A belt pulley turns under a steel shelf on a press, at hand height. The side towards the platens is open and needs a guard.

Datum: the shelf's underside and the pulley's axis.
- Pulley with belt: 126 across, from 7 to 63 below the shelf.
- A sleeve 51 across runs on downwards from the pulley and turns with it.
- The shelf reaches 112 from the axis on the open side.
- A column stands 100 behind the axis, with its side towards the platens 85 from the axis and its corners rounded to 24; a motor hood begins 108 in front, and the belt runs into it. The hood's floor lies 95 below the shelf. The outer side has its own cover, with its inner face 82 from the axis. A 4 mm cable runs up inside it, 76 out from the axis and 75 towards the column.
- It must come off for a belt change with the screw and sleeve still in place.
- 20 a year.

Two sides need closing, the open one and the underside, so a single sheet with two bends is enough, but for a plate over its slot. It is laser-cut from 2 mm DC01, which folds cleanly at a 2 mm radius.

The upper edge turns outward as a flange under the shelf, where two M6 screws hold it. The wall drops 84 from the axis, about 20 clear of the belt. The floor lies 84 below the shelf, about 20 under the pulley.

The sleeve has to pass the floor, and the guard has to come off past the sleeve. A slot 58 wide therefore runs in from the floor's free edge to 29 beyond the axis. It leaves 3.5 mm at the sleeve's sides and inner end, too little for a finger. That end is a half-round of radius 29 about the axis, because each corner of a square one would pass a finger nearly 13 thick, 21 below the pulley.

Outward of the sleeve the slot alone would stay open, 58 by 50, and a hand that reaches round the sleeve from below would get to the pulley and the belt. A loose 2 mm plate, 100 wide, therefore closes it from the axis to the free edge. The plate has the other half-round, lies under the floor and is held by two M5 screws into clinch nuts in the floor. It goes in from the outer side with the cover there off, and comes out first at a belt change.

The floor, and the plate with it, runs out to 76 from the axis, which leaves 6 to the outer cover. A free edge at 70 would leave 12, and the same hand would get a finger up through there to the belt. Past 70 the floor runs only 97 each way from the axis, to clear the cover's front, and its edge has a nick 8 wide and 4 deep for the cable.

The guard's ends stay open for the belt, so its length has to keep fingers out. At 190 long it would leave 13 to the hood and 12 at the column's rounded corner. A finger fits both of these gaps, and the belt is only 27 behind the one at the hood and 63 behind the one at the corner; ISO 13857 asks for 120 behind a slot of 12 to 20.

The wall and flange therefore run 102 each way from the axis, and the floor 102 towards the hood and, past its first 7 mm at the wall, 97 towards the column. That leaves 3 at the column's front, 6 at the hood and 7 at the corner, where 20 to the belt is enough. The press has a guard on each side, one the mirror image of the other, so half of the blanks are bent the other way, with their clinch nuts pressed in from the other face.

The model below is the right-hand guard. Its plate is a piece of its own, which the program builds apart, as `plate`. The clinch nuts and the screws are left off.

The model, in build123d:

```python
"""Belt guard. x runs outward from the pulley's axis, y is the height above the workshop floor, with the shelf's underside at 1085, and z runs along the guard, towards the hood.
This is the right-hand guard; the left-hand one is the mirror image."""

from collections import namedtuple
from build123d import *

SHEET, SHEET_R = 2, 2  # hoods, lids and guards
SHELF_TOP = 1105
SHELF_T = 20
BRACKET_IN = -112
NECK_W = 170
HOOD_LOW = 990
BELT_GUARD_L, BELT_GUARD_SCREWS = 204, [(-99, -60), (-99, 60)]  # about the screw's axis
BELT_PLATE_W, BELT_PLATE_SCREWS = 100, [(50, -40), (50, 40)]  # the loose plate under the floor
CLINCH_HOLE, CLEAR = 6.4, {5: 5.5}
UP = (0, 0, 1)
FRONT = (0, -1, 0)
ON = (Align.CENTER, Align.CENTER, Align.MIN)
Holes = namedtuple("Holes", "points along d depth tap thread pitch sink ream", defaults=(0, 0, 0, 0, False))


def drill(table):
    """Cuts a table of holes into the part that is being built."""
    for row in table:
        mouths = [Plane(origin=p, z_dir=row.along).location for p in row.points]
        with Locations(*mouths):
            Cylinder(row.d / 2, row.depth, align=ON, mode=Mode.SUBTRACT)
            if row.tap:
                Cylinder(row.tap / 2, row.thread, align=ON, mode=Mode.SUBTRACT)
            if row.sink:
                Cone(row.sink / 2, 0, row.sink / 2, align=ON, mode=Mode.SUBTRACT)
            with Locations((0, 0, row.depth)):
                Cone(row.d / 2, 0, 0.3 * row.d, align=ON, mode=Mode.SUBTRACT)


def pad(w, h, z0, z1, r=0, at=((0, 0),), mode=Mode.ADD):
    with BuildSketch(Plane.XY.offset(z0), mode=Mode.PRIVATE) as outline:
        with Locations(*at):
            RectangleRounded(w, h, r) if r else Rectangle(w, h)
    extrude(outline.sketch, z1 - z0, mode=mode)


def pocket(w, h, z0, z1, r=0, at=((0, 0),)):
    pad(w, h, z0, z1, r, at, Mode.SUBTRACT)


def folded(line, thickness, radius, z0, z1):
    """Sheet bent along z; the line is the middle of its thickness."""
    with BuildSketch(Plane.XY.offset(z0), mode=Mode.PRIVATE) as section:
        with BuildLine():
            FilletPolyline(*line, radius=radius + thickness / 2)
        trace(line_width=thickness)
    extrude(section.sketch, z1 - z0, dir=UP)


PULLEY_SLEEVE = (51, 5)  # tube and wall
SHELF_LOW = SHELF_TOP - SHELF_T
BELT_GUARD_LINE = [(NECK_W / 2 - 9, HOOD_LOW + 10), ((SHEET - NECK_W) / 2, HOOD_LOW + 10), ((SHEET - NECK_W) / 2, SHELF_LOW - SHEET / 2), (BRACKET_IN, SHELF_LOW - SHEET / 2)]
BELT_GUARD_SLOT = PULLEY_SLEEVE[0] + 7
BELT_GUARD_NOTCH = BELT_GUARD_LINE[0][0] + BELT_GUARD_SLOT / 2
BELT_GUARD_EDGE = BELT_GUARD_LINE[0][0]
BELT_GUARD_STEPS = [(-78, -BELT_GUARD_L / 2, -97), (70, 97, BELT_GUARD_L / 2), (72, -79, -71)]  # from x outward, from z, to z: for the column, the cover's front and the cable
BELT_GUARD_CUTS = [Holes([(x, SHELF_LOW, y) for x, y in BELT_GUARD_SCREWS], FRONT, 7, SHEET + 1),
                   Holes([(x, HOOD_LOW + 11, y) for x, y in BELT_PLATE_SCREWS], FRONT, CLINCH_HOLE, SHEET + 1)]
BELT_PLATE_CUTS = [Holes([(0, HOOD_LOW + 9, 0)], FRONT, BELT_GUARD_SLOT, SHEET + 1),  # the other half-round
                   Holes([(x, HOOD_LOW + 9, y) for x, y in BELT_PLATE_SCREWS], FRONT, CLEAR[5], SHEET + 1)]

with BuildPart() as part:
    folded(BELT_GUARD_LINE, SHEET, SHEET_R, -BELT_GUARD_L / 2, BELT_GUARD_L / 2)
    with BuildSketch(Plane.XZ.offset(-HOOD_LOW - 20), mode=Mode.PRIVATE) as way:  # for the sleeve, with a half-round end
        with Locations((BELT_GUARD_EDGE, 0)):
            SlotOverall(2 * BELT_GUARD_NOTCH, BELT_GUARD_SLOT)
    extrude(way.sketch, 20, dir=FRONT, mode=Mode.SUBTRACT)
    for x, z0, z1 in BELT_GUARD_STEPS:
        pocket(2 * (BELT_GUARD_EDGE - x), 20, z0, z1, at=BELT_GUARD_LINE[:1])
    drill(BELT_GUARD_CUTS)

with BuildPart() as plate:  # a loose piece of its own, in its place under the floor
    pad(BELT_GUARD_EDGE, SHEET, -BELT_PLATE_W / 2, BELT_PLATE_W / 2, at=[(BELT_GUARD_EDGE / 2, HOOD_LOW + 8)])
    drill(BELT_PLATE_CUTS)

result = part.part
```
